The body of a field robot is a welded steel box. This upright carries its roof rail above the base ring, at the four corners and in the middle of three sides.

- It fills the height between the ring's top face and the rail's underside: 260 mm.
- The ring's tube is 30 mm wide and the roof rail's 20 mm. Their outer faces lie in one plane, and the upright may not stand out past it.
- Equipment trays inside come to 22 mm from that plane.
- Someone leaning on the roof puts 500 N straight down on one upright, or pushes its top sideways with 200 N.
- Outdoors, painted together with the frame.
- Seven a year.

The space from the outer plane to the trays is 22 mm and the roof rail is 20 wide, so a 20 mm square tube lies flush with the rail on both faces and clears the trays by 2 mm.

Sideways load decides the wall. Taken as a free-standing cantilever, the post sees 200 N x 0.26 m = 52 N m. A 1.5 mm wall gives a section modulus of about 600 mm³, so roughly 87 MPa, well below the 355 of S355. The welded top shares that load in practice. The 500 N downward adds only about 5 MPa on 110 mm² of steel.

It is sawn square at both ends to 260 mm and has no holes.

The part in FreeCAD (millimetres):

```python
"""Post. Drawn lying along x, with the origin at the middle of its length."""

import FreeCAD as App
import Part
from FreeCAD import Vector

BODY_H = 340
RAIL, POST = (30, 30, 2), (20, 20, 1.5)  # tubes: width, height, wall
RAIL_W, POST_W = RAIL[0], POST[0]
WINDOW_H = BODY_H - 2 * RAIL_W - POST_W


def rounded_bar(w, h, r, x0, x1):
    """Solid bar along x, its width along y, with its long edges rounded."""
    box = Part.makeBox(x1 - x0, w, h, Vector(x0, -w / 2, -h / 2))
    long_edges = [e for e in box.Edges if abs(e.tangentAt(e.FirstParameter).x) > 0.9]
    return box.makeFillet(r, long_edges)


def tube(section, x0, x1):
    """Rectangular tube along x, its width along y."""
    w, h, wall = section
    outer = rounded_bar(w, h, 1.5 * wall, x0, x1)
    inner = rounded_bar(w - 2 * wall, h - 2 * wall, 0.5 * wall, x0, x1)
    return outer.cut(inner)


section = POST
length = WINDOW_H

result = tube(section, -length / 2, length / 2)
Part.show(result)
```
